We need the platform that turns an HC-SR04 ultrasonic sensor on a small servo, 90 degrees each way, and connects it; 2,000 a year. The servo's plastic horn lies on top. Its arms have 2 mm screw holes 25 mm apart, centred on the pan axis, and its hub, 7 mm across, reaches 2.8 mm below them. The servo's raised top, which reaches 9 mm from the axis, is 3.2 mm below the arms. The sensor's board stands upright across the front, with its back 16.9 mm ahead of the axis. Its four pins, 2.54 mm apart, come down 12.5 mm ahead of the axis into a socket. The four lines must come out at the rear on two sets of plug-in pins, one for the robot's wires and one for a meter. Keep within 30 mm of the axis. The servo stalls at 0.18 N m.

The sensor needs both a mount and four connections, so the platform is a 1.6 mm FR4 board. Screw heads 1.6 mm high still fit under it, level with the servo's top, and they turn outside that raised part.

A 7.4 mm bore lets the horn's hub through with 0.2 mm all round, so the arms lie flat on the board. Two M2 screws in 2.2 mm holes take the torque. At stall each carries 0.18 / 0.025 = 7 N.

The board is 33 mm wide and runs from 15 mm ahead of the axis, just short of the sensor's board, to 20 mm behind it. The socket's four holes are near the front edge. Eight holes in one row, 15.5 mm behind the axis, give each line two pins. The 4 mm rear corners keep the sweep to about 24 mm.

CAD program (CadQuery, mm):

```python
"""Head carrier."""

import cadquery as cq

PITCH = 2.54
PIN_HOLE = 1.0
PCB = 1.6
M2_CLEAR = 2.2
HORN_PITCH = 25
CARRIER_W, CARRIER_FRONT, CARRIER_BACK, CARRIER_R, CARRIER_BORE = 33, -15, 20, 4, 7.4
HEAD_SOCKET_Y, HEAD_PINS_Y = -12.5, 15.5


def row(count, x=0, y=0):
    """The pins of a header along x."""
    return [(x + (k - (count - 1) / 2) * PITCH, y) for k in range(count)]


result = (
    cq.Workplane("XY")
    .center(0, (CARRIER_FRONT + CARRIER_BACK) / 2)
    .rect(CARRIER_W, CARRIER_BACK - CARRIER_FRONT)
    .extrude(PCB)
    .edges("|Z and >Y")
    .fillet(CARRIER_R)
    .edges("|Z and <Y")
    .fillet(0.5)
)

holes = (
    cq.Workplane("XY")
    .circle(CARRIER_BORE / 2)
    .pushPoints([(-HORN_PITCH / 2, 0), (HORN_PITCH / 2, 0)])
    .circle(M2_CLEAR / 2)
    .pushPoints(row(4, 0, HEAD_SOCKET_Y) + row(8, 0, HEAD_PINS_Y))
    .circle(PIN_HOLE / 2)
    .extrude(PCB)
)

result = result.cut(holes)
```
